- Purpose: a finger pull for the pin that locks a rolling exercise seat. The user reaches under the pad, pulls, and either lets the pin snap into the next hole or leaves it parked so that the seat rolls.
- Datum: the outer end of the pin's steel housing, 22.2 mm in diameter. Across this end runs a slot 4.76 mm wide and 8.5 mm deep; the pin's 8 mm stem passes through its middle.
- The pin ends in an M6 thread that stands 12 mm out of the datum when locked.
- The pin can be drawn 10 mm, against 10 N rising to 27 N. It is free of the rail after 6 mm and must stay free while parked.
- The pad is 50 mm above the pin's axis and overhangs the housing's end by about 75 mm.
- Dry rooms, sweaty hands; 20,000 a year.

Parking decides the shape at the root. Two lugs, 8 mm long and 4.26 mm thick, drop into the housing's slot when the pin is locked. Drawn 10 mm they are clear by 2 mm; after a quarter turn they rest on the end face and hold the pin 8 mm back, 2 mm more than it needs. They sit 7.2 mm either side of the axis, clear of the stem.

For the hand there is a ring, 45 mm outside with a 27 mm hole for one finger. The whole grip reaches about 60 mm, so it stays under the pad.

Glass-filled nylon (PA6-GF30) is stiff enough for the lugs and takes a tapped M6 thread, 14 mm deep for the pin's 12 mm. It is injection moulded. The ring's section is 9 × 16 mm, so a groove from one side hollows it to walls of about 2.5 mm. A 20 mm disc at the root joins lugs and neck.

CAD program (CadQuery, mm):

```python
"""Seat grip."""

import cadquery as cq

INCH = 25.4
BARREL_SLOT = (0.1875 * INCH, 8.5)
PIN_THREAD = 12
GRIP_RING, GRIP_H, GRIP_AT, GRIP_LUG, GRIP_TAP = 9, 16, 38, 8, PIN_THREAD + 2


def grip_ring(across, section):
    radius = (across - GRIP_RING) / 2
    return (
        cq.Workplane("XZ", origin=(GRIP_AT + radius, 0, 0))
        .placeSketch(section)
        .revolve(360, (-radius, 0, 0), (-radius, 1, 0))
    )


GRIP_GROOVE = (
    cq.Sketch()
    .polygon([
        (-2.1, -GRIP_H), (2.1, -GRIP_H), (1.7, GRIP_H / 2 - 2.6),
        (-1.7, GRIP_H / 2 - 2.6), (-2.1, -GRIP_H),
    ])
    .vertices(">Y")
    .fillet(1)
    .reset()
)


def grip(across):
    """A finger ring, hollow from its -z side, whose neck screws onto the pin along x. Locked, it stands upright: y is vertical and z lies along the rail."""
    w, h = GRIP_RING / 2, GRIP_H / 2
    section = (
        cq.Sketch()
        .polygon([
            (-w, 0), (0.25 - w, -h), (w - 0.25, -h), (w, 0),
            (w - 0.25, h), (0.25 - w, h), (-w, 0),
        ])
        .vertices(">Y")
        .fillet(2)
        .reset()
    )
    neck = (
        cq.Workplane("XY")
        .polyline([(0, 0), (0, 10), (3, 10), (4.5, 6.2), (17.2, 6.2), (17.2, 0)])
        .close()
        .revolve(360, (0, 0, 0), (1, 0, 0))
    )
    return (
        grip_ring(across, section)
        .cut(grip_ring(across, GRIP_GROOVE))
        .union(neck)
        .cut(cq.Workplane("YZ").circle(6 / 2).extrude(GRIP_TAP))  # M6
        .cut(cq.Workplane("YZ").circle(5 / 2).extrude(GRIP_TAP + 2))
    )


lugs = (
    cq.Workplane("ZY")
    .pushPoints([(0, -7.2), (0, 7.2)])
    .rect(BARREL_SLOT[0] - 0.5, 5)
    .extrude(GRIP_LUG, taper=1)
)

result = grip(45).union(lugs)
```
